- The upper half of a folding propeller's hub. With the lower half it holds two blades, each turning on its own bolt.
- Datum: the rotor's axis. The M6 blade bolts stand 33 mm to each side and clamp this piece onto steel bushes of 14 mm.
- The lower half is 98 mm long and 32 mm wide, with round ends. Two cross walls, 11 to 14.6 mm from the axis, reach up to this piece.
- Load: at 3,800 rpm each blade pulls outward with an estimated 2.9 kN, about half of it on this piece.
- It spins, so it must be light and balanced.
- Exposed to spray and rinsing, and taken off to change a blade.
- 4,000 a year.

Both blades pull against each other, so the piece is a flat tie between two bolts. Laser-cut 6061-T6 sheet does that with no tool to pay for.

It follows the lower half's outline, 98 × 32 mm with round ends, and so covers most of the blades' eyes. At 3 mm thick, a bolt presses on its hole with 1,500 N / (6 × 3 mm²) = 83 MPa, which the alloy bears.

A slot of 26 × 12 mm in the middle saves mass where the tie has width to spare. What is left there is 20 × 3 = 60 mm², at 25 MPa. The slot is centred, so the balance is kept.

The bolt holes are 6.6 mm, an easy fit when a blade is changed. Tumbling takes off the laser's edge, and anodising protects the plate from the spray.

The model, in FreeCAD:

```python
"""Hub plate."""

import FreeCAD as App
import Part
from FreeCAD import Vector

BOLT_HOLE = 6.6
HUB_W = 32
BLADE_AT = 33
PLATE_T = 3
PLATE_WINDOW = (26, 12)


def corners(x, y):
    return [(x, y), (-x, y), (-x, -y), (x, -y)]


def slot(length, width):
    r = width / 2
    c = length / 2 - r
    edges = [
        Part.LineSegment(Vector(-c, -r, 0), Vector(c, -r, 0)).toShape(),
        Part.Arc(Vector(c, -r, 0), Vector(c + r, 0, 0), Vector(c, r, 0)).toShape(),
        Part.LineSegment(Vector(c, r, 0), Vector(-c, r, 0)).toShape(),
        Part.Arc(Vector(-c, r, 0), Vector(-c - r, 0, 0), Vector(-c, -r, 0)).toShape(),
    ]
    return Part.Face(Part.Wire(edges)).extrude(Vector(0, 0, PLATE_T))


HUB_LENGTH = 2 * BLADE_AT + HUB_W

plate = slot(HUB_LENGTH, HUB_W)
plate = plate.cut(slot(*PLATE_WINDOW))
for x, y in corners(BLADE_AT, 0)[:2]:
    plate = plate.cut(Part.makeCylinder(BOLT_HOLE / 2, PLATE_T, Vector(x, y, 0)))

result = plate
Part.show(result)
```
